The rear half of a vane motor's housing holds 1.0 MPa; 3,000 a year. With z forward from its rear face, a 34 mm chamber with a 3 mm corner runs from z = 4 to the joint at 23.5, where the front half has a bore 48.4 × 1.4, a 36 × 1 O-ring in its face and a 3 mm dowel, 21.5 out at 90° to the partition; behind sit a carrier 18 × 2.5, a ring 17.8 × 0.5 and a 16 × 5 bearing ending at z = −4.2 (thrust 25 N, side load up to 700 N), and two 3 mm dowels enter the end wall by 3 mm, 11.8 along the partition's plane and 3.7 beside it. On a 43 mm circle come three M5 screws to z = 13, one in that plane, through tabs 8.2 wide and 5.3 long on a stopper ring, 50 mm outside and 36 mm inside, that beds on the rear face, and between them three M4 × 25 screws with 7 mm heads; two M5 fittings feed the chamber 21 to 34° from the partition, and moving parts leave room to z = −4.5, or −5.4 within 20 mm diameter.

The piece is mostly round fits on one axis, so I turn it from 6061-T6 bar and anodise it. Pockets, holes and ports follow on the mill.

The end wall is only 4 mm thick at the rear face, and a dowel hole with its drill point is 4.2 mm deep. A pad 30 mm across and 3 mm high keeps these holes closed. A 19 mm boss, 5 mm high, surrounds the bearing and leaves a 0.8 mm lip behind it. In shear the lip offers π × 16 × 0.8 = 40 mm², so 25 N is nothing. Sideways, 700 N over 16 × 5 mm presses the seat with 8.8 MPa, which 6061-T6 bears easily.

Six equal pockets, 8.5 mm wide and 5.5 mm deep, take the tabs and the M4 heads with one cutter. They leave about 1.0 mm to the chamber's corner. Even a plain tube that thin would see only 1.0 × 17 / 1.0 = 17 MPa.

The ports lie at 25°, where their 2 mm drillings clear both the partition and the vane.

The part in CadQuery (millimetres):

```python
"""Rear body."""

from math import cos, radians, sin, tan
import cadquery as cq

EDGE = 0.2  # broken edges
LEAD = 0.3  # lead-in chamfers
M4, M5 = 4, 5
PITCH = {M4: 0.7, M5: 0.8}
CLEARANCE_HOLE = {M4: 4.3, M5: 5.3}
BODY_D = 50
BODY_L = 40
SEAM_Z = 22
SPIGOT_D, SPIGOT_L = 48.4, 1.5  # outside the O-ring, so that no air passes the vane through its play
SPIGOT_PLAY = 0.04
JOINT_Z = SEAM_Z + SPIGOT_L
FRONT_L = BODY_L - JOINT_Z
REAR_BOSS_D, REAR_BOSS_H = 19, 5  # round the rear bearing, inside the ring
REAR_PAD_D, REAR_PAD_H = 30, 3  # backs the chamber's rear wall and its dowels
BOLT_R = 21.5  # bolt circle 43
BOLTS = 3
MOUNT_ANGLE = 0  # first of the M5 mounting threads, of the tabs and of the ring screws
MOUNT_DEPTH = 10
TIE_ANGLE = 60  # first of the body screws
POCKET_W = 8.5
POCKET_DEPTH = 5.5
POCKET_R = 22  # to the centres of the round ends of pockets and tabs
PORT_ANGLE = 25  # ports M5 x 0.8, to each side of the partition
PORT_Z = 11
PORT_FACE_D = 9
PORT_FACE_R = 24.5
PORT_CHAMFER = 0.3
PORT_DEPTH = 4.5
PORT_DRILLING = 2
DOWEL_L = 6
DOWEL_PRESS_D, DOWEL_SLIP_D = 2.97, 3.03  # reamed
DOWEL_ANGLE = 90  # of the dowel that clocks the halves
REAM_ROOM = 0.7  # drilled past a dowel's end
BORE_D = 34
CHAMBER_Z = 4  # its rear wall
CORNER_R = 3
MOUTH_EASE = 0.05  # the bore's edges are eased by no more than the seals fill as they cross the joint
CARRIER_D = 18
CARRIER_L = 2.5
BACKUP_T = 0.5
BEARING_W = 5
BEARING_GAP = 0.2  # to the back-up ring
BEARING_Z = CARRIER_L + BACKUP_T + BEARING_GAP  # from the chamber's end wall
SEAT_D = 15.99  # 16 M7: the air's side load turns with the vane, so the outer ring is the tight one
LIP_D = 13  # the lip that the outer ring stops on
PIN_X = 11.8
PIN_Y = 3.7


def polar(r, angle):
    return r * cos(radians(angle)), r * sin(radians(angle))


def drilled_depth(d, depth):
    """The tap drill's full diameter goes two pitches past the thread."""
    return depth + 2 * PITCH[d]


def point_length(d, angle=140):
    return d / 2 / tan(radians(angle / 2))


def turned(points):
    """A half section of (radius, z) corners, revolved about Z."""
    return cq.Workplane("XZ").polyline(points).close().revolve(360, (0, 0, 0), (0, 1, 0))


def tapped_hole(d, depth, mouth=EDGE):
    """The room of a blind thread from z = 0 down, with its chamfered mouth and the tap drill's end."""
    core, end = d - PITCH[d], drilled_depth(d, depth)
    return turned([(0, 0), (d / 2 + mouth, 0), (d / 2, -mouth), (d / 2, -depth), (core / 2, -depth),
                   (core / 2, -end), (0, -end - point_length(core))])


def dowel_hole(d):
    """The room of a reamed blind hole for half a dowel, from z = 0 down."""
    end = DOWEL_L / 2 + REAM_ROOM
    return turned([(0, 0), (d / 2, 0), (d / 2, -end), (0, -end - point_length(d))])


def half_chamber(depth):
    """The room in a body half, with the chamber above z = 0, and the seats of carrier and bearing and the lip below."""
    bore, seat, ledge, seat_end = BORE_D / 2, SEAT_D / 2, -CARRIER_L - BACKUP_T, -BEARING_Z - BEARING_W
    return (
        cq.Workplane("XZ")
        .moveTo(0, depth)
        .lineTo(bore + MOUTH_EASE, depth)
        .lineTo(bore, depth - LEAD)
        .lineTo(bore, CORNER_R)
        .tangentArcPoint((bore - CORNER_R, 0), relative=False)
        .lineTo(CARRIER_D / 2, 0)
        .lineTo(CARRIER_D / 2, ledge)
        .lineTo(seat + EDGE, ledge)
        .lineTo(seat, ledge - LEAD)
        .lineTo(seat, seat_end)
        .lineTo(LIP_D / 2, seat_end)
        .lineTo(LIP_D / 2, -FRONT_L)
        .lineTo(0, -FRONT_L)
        .close()
        .revolve(360, (0, 0, 0), (0, 1, 0))
    )


def rear_face_profile():
    """(radius, z) from the end of the bearing's boss, over the pad, to the body's rear edge."""
    boss, pad = REAR_BOSS_D / 2, REAR_PAD_D / 2
    return [(boss - LEAD, -REAR_BOSS_H), (boss, LEAD - REAR_BOSS_H), (boss, -REAR_PAD_H),
            (pad - LEAD, -REAR_PAD_H), (pad, LEAD - REAR_PAD_H), (pad, 0), (BODY_D / 2 - EDGE, 0)]


r, spigot = BODY_D / 2, (SPIGOT_D - SPIGOT_PLAY) / 2
chamber = half_chamber(JOINT_Z - CHAMBER_Z)
mount = tapped_hole(M5, MOUNT_DEPTH).rotate((0, 0, 0), (1, 0, 0), 180)
port = tapped_hole(M5, PORT_DEPTH, PORT_CHAMFER)
press_hole, slip_hole = dowel_hole(DOWEL_PRESS_D), dowel_hole(DOWEL_SLIP_D)

body = turned([
    (0, -REAR_BOSS_H), *rear_face_profile(), (r, EDGE), (r, SEAM_Z - EDGE), (r - EDGE, SEAM_Z),
    (spigot, SEAM_Z), (spigot, JOINT_Z - 2 * EDGE), (spigot - EDGE, JOINT_Z), (0, JOINT_Z)])
body = body.cut(chamber.translate((0, 0, CHAMBER_Z)))

# Six pockets in the rear edge: three for the ring's tabs, three for the heads of the body screws
body = body.cut(
    cq.Workplane("XY")
    .polarArray(POCKET_R + POCKET_W / 2, MOUNT_ANGLE, 360, 2 * BOLTS)
    .slot2D(2 * POCKET_W, POCKET_W)
    .extrude(POCKET_DEPTH)
)
body = body.cut(
    cq.Workplane("XY")
    .polarArray(BOLT_R, TIE_ANGLE, 360, BOLTS)
    .circle(CLEARANCE_HOLE[M4] / 2)
    .extrude(JOINT_Z)
)
for i in range(BOLTS):
    body = body.cut(mount.translate((*polar(BOLT_R, MOUNT_ANGLE + i * 360 / BOLTS), POCKET_DEPTH)))

# Ports: spot face for the fitting's gasket, thread, and drilling into the chamber
for angle in (PORT_ANGLE, -PORT_ANGLE):
    face = cq.Plane(origin=(*polar(PORT_FACE_R, angle), PORT_Z), xDir=(0, 0, 1), normal=(*polar(1, angle), 0))
    body = (
        body
        .cut(cq.Workplane(face).circle(PORT_FACE_D / 2).extrude(2 * (r - PORT_FACE_R)))
        .cut(cq.Workplane(obj=port.val().moved(face.location)))
        .cut(cq.Workplane(face).circle(PORT_DRILLING / 2).extrude(-(r - BORE_D / 2)))
    )

for y in (PIN_Y, -PIN_Y):
    body = body.cut(press_hole.translate((PIN_X, y, CHAMBER_Z)))
body = body.cut(slip_hole.translate((*polar(BOLT_R, DOWEL_ANGLE), JOINT_Z)))

result = body
```
